Two stub antennas ride behind the deck of a racing quadcopter, and one mount has to hold both, at least 50 degrees apart in the upright middle plane. It hangs under a flat deck 2.5 mm thick on two M2 x 10 countersunk screws from above, 4 mm to either side of the datum; in the middle, the deck ends 3.7 mm behind them. The antenna heads are 12 mm in diameter and must push in and pull out by hand. Their cables come from ahead, below the deck, with angled plugs 3.6 mm square and 6.8 mm high that must pass through. Propellers of 127 mm turn about upright axes 73 mm to either side and 50.5 mm behind the datum. A crash can press down on the upper antenna's seat with 50 N. Plan for 500 a year, used outdoors.

A fork suits two directions from one fixing: one stem rises 24 degrees and the other falls 34, which makes 58 between them. The upper stem climbs just behind the deck's edge. Both 15 mm cups clear the propellers by 3.5 mm or more in plan.

It is powder printed in PA12, lying on its side, so that the layers run along both stems. The loose powder leaves by the cups.

The 50 N acts 36 mm behind the screws. A heel 8 mm ahead of them bears against the deck and keeps the pull to 50 x 44 / 8 = 275 N, about 140 N a screw. The hub is 7 mm deep, with hexagon pockets for the nuts in its underside.

Each cup is bored 12.4 mm. Two ribs stand 0.3 mm into the head, and a 3 mm slit lets the wall spring. Channels of 4 by 7.2 mm leave 0.2 mm on each side of the plugs, which enter from below, just behind the screws. That fit has to be tried on a print.

The model, in build123d:

```python
"""Antenna holder."""

from math import cos, radians, sin
from build123d import *

POST_X = 14.2
M2_PRINTED_CLEAR = 2.4
M2_NUT_AF, M2_NUT_H = 4, 1.6
LEAD_IN = 0.3  # at the mouths of the cups' bores
HOLDER_SCREW_X = 4
HUB_H, HUB_END = 7, 15
HEEL_L = 8  # a heel ahead of the screws keeps a knock from prising them
HUB_PLAN = [  # x, y and radius of each corner: heel, boss, shoulder, blend into the fork; under the top plate
    (4.5, -HEEL_L, 2), (8, -1.5, 4), (10.5, 5, 2.5), (3.4, 9.5, 7), (3.4, HUB_END, 0)]
HUB_SIDE = [  # y, z and radius of each corner: heel, underside, keel, back
    (-HEEL_L, 0, 0), (-HEEL_L, -1.5, 0), (-2.5, -HUB_H, 0), (3.5, -HUB_H, 3), (10.5, -11, 0), (HUB_END, -4, 0), (5.5, 0, 0)]
FORK_Y, FORK_Z = 7.8, -4.4
STEMS = [(24, 31), (-34, 29)]  # rise and length of each
STEM_W, STEM_DEPTH, STEM_BACK = 7.6, 11, 7
CUP_D, CUP_L, CUP_SHOULDER_R, CUP_RIM_R = 15, 10, 1.5, 0.3
FLARE_L, FLARE_R, FLARE_SINK, FLARE_BLEND_R = 9.5, 15, 0.2, 4
ANTENNA_D, CUP_CONE_L = 12, 3  # the head of a stub antenna
CUP_BORE = ANTENNA_D + 0.4
CUP_SLIT_W, CUP_SLIT_L = 3, 11.5  # a slit in its underside lets the nylon cup spring open where TPU stretches
RIB_GRIP = 0.3  # of the two ribs beside the slit; the head goes in and out with about 12 N
RIBS = [(-30, RIB_GRIP), (30, RIB_GRIP), (180, 0)]  # angle from the slit, and how far each stands into the head
RIB_R, RIB_L, RIB_LEAD_IN = 0.8, 4, 1.5
CHANNEL_W, CHANNEL_DEPTH, CHANNEL_R = 4, 7.2, 0.6  # passes an angled MMCX plug, 3.6 square and 6.8 high
OUTLET_W, OUTLET_DEPTH, OUTLET_FALL = 4.2, 7.2, 55  # both cables leave the fork behind the hub, falling forward
OUTLET_BACK = 5.4  # square toward the tail, where the second plug turns past the first cable
NUT_POCKET_AF, NUT_POCKET_H = M2_NUT_AF + 0.1, M2_NUT_H  # snug against turning; the screw draws the nut in


def both_sides(half):
    """Corners of the right half, followed by their mirror images."""
    return half + [(-x, y, r) for x, y, r in reversed(half) if x]


def outline(corners):
    """A face inside corners (x, y, radius)."""
    with BuildSketch(mode=Mode.PRIVATE) as sketch:
        with BuildLine():
            FilletPolyline([c[:2] for c in corners], radius=[c[2] for c in corners], close=True)
        make_face()
    face = sketch.face()
    return face if face.normal_at().Z > 0 else -face


def stem_plane(rise):
    """Square to a stem at the fork, with z along the stem."""
    return Plane((0, FORK_Y, FORK_Z), x_dir=(1, 0, 0), z_dir=(0, cos(radians(rise)), sin(radians(rise))))


def mitred_stem(rise, length):
    """A stem up to its cup, cut where it meets the other."""
    middle = sum(angle for angle, _ in STEMS) / 2
    with BuildPart(mode=Mode.PRIVATE) as stem:
        with BuildSketch(stem_plane(rise).offset(-STEM_BACK)):
            SlotOverall(STEM_DEPTH, STEM_W, rotation=90)
        extrude(amount=STEM_BACK + length)
        split(bisect_by=stem_plane(middle + 90), keep=Keep.TOP if rise > middle else Keep.BOTTOM)
    return stem.part


def holder_hub():
    """A block with a wedge-shaped heel, and shoulders that blend into the fork."""
    with BuildPart(mode=Mode.PRIVATE) as hub:
        with BuildSketch():
            add(outline(both_sides(HUB_PLAN)))
        extrude(amount=-2 * HUB_H)
        with BuildSketch(Plane.YZ):
            add(outline(HUB_SIDE))
        extrude(amount=POST_X, both=True, mode=Mode.INTERSECT)
    return hub.part


with BuildPart() as holder:
    for rise, length in STEMS:
        plane, base = stem_plane(rise), length - CUP_L
        add(mitred_stem(rise, base))
        # Cup on a hollow flare
        with BuildSketch(plane * Plane.XZ.location) as cup:
            with BuildLine():
                neck = (STEM_W / 2 - FLARE_SINK, base - FLARE_L)
                Polyline(neck, (0, base - FLARE_L), (0, length), (CUP_D / 2, length), (CUP_D / 2, base))
                RadiusArc((CUP_D / 2, base), neck, -FLARE_R)
            make_face()
            shoulder, rim = cup.vertices().group_by(Axis.X)[-1].sort_by(Axis.Y)
            fillet(shoulder, CUP_SHOULDER_R)
            fillet(rim, CUP_RIM_R)
        revolve(axis=Axis(plane.origin, plane.z_dir))
        fillet(holder.edges(Select.LAST).filter_by(GeomType.BSPLINE), FLARE_BLEND_R)
    add(holder_hub())
    # Cable ways and ribbed cups
    for rise, length in STEMS:
        plane, base = stem_plane(rise), length - CUP_L
        with BuildSketch(plane):
            RectangleRounded(CHANNEL_W, CHANNEL_DEPTH, CHANNEL_R)
        extrude(amount=length, mode=Mode.SUBTRACT)
        with BuildSketch(plane * Plane.XZ.location):
            bore, throat = CUP_BORE / 2, ANTENNA_D / 2 - RIB_GRIP - FLARE_SINK
            Polygon((0, base - CUP_CONE_L), (CHANNEL_W / 2 - FLARE_SINK, base - CUP_CONE_L), (throat, base), (bore, base), (bore, length - RIB_L),
                    (throat, length - RIB_L), (throat, length - RIB_LEAD_IN), (bore + LEAD_IN, length), (0, length), align=None)
        revolve(axis=Axis(plane.origin, plane.z_dir), mode=Mode.SUBTRACT)
        with BuildSketch(plane.offset(length - RIB_L)):
            Circle(CUP_BORE / 2)
            for angle, grip in RIBS:
                with PolarLocations(ANTENNA_D / 2 - grip + RIB_R, 1, start_angle=90 + angle):
                    Circle(RIB_R, mode=Mode.SUBTRACT)
        extrude(amount=RIB_L, mode=Mode.SUBTRACT)
        # Slit in the underside
        with BuildSketch(plane * Plane.XZ.location):
            with Locations((0, length)):
                SlotOverall(2 * CUP_SLIT_L, CUP_SLIT_W, rotation=90)
        extrude(amount=-CUP_D, mode=Mode.SUBTRACT)
    with BuildSketch(stem_plane(OUTLET_FALL).offset(OUTLET_W / 2)):
        SlotOverall(OUTLET_DEPTH, OUTLET_W, rotation=90)
        RectangleRounded(OUTLET_W, OUTLET_BACK, CHANNEL_R, align=(Align.CENTER, Align.MIN))
    extrude(amount=-2 * STEM_DEPTH, mode=Mode.SUBTRACT)
    # Screw holes and nut pockets
    with BuildSketch():
        with GridLocations(2 * HOLDER_SCREW_X, 0, 2, 1):
            Circle(M2_PRINTED_CLEAR / 2)
    extrude(amount=-HUB_H, mode=Mode.SUBTRACT)
    with BuildSketch(Plane.XY.offset(NUT_POCKET_H - HUB_H)):
        with GridLocations(2 * HOLDER_SCREW_X, 0, 2, 1):
            RegularPolygon(NUT_POCKET_AF / 2, 6, major_radius=False, rotation=30)
    extrude(amount=-HUB_H, mode=Mode.SUBTRACT)

result = holder.part
```
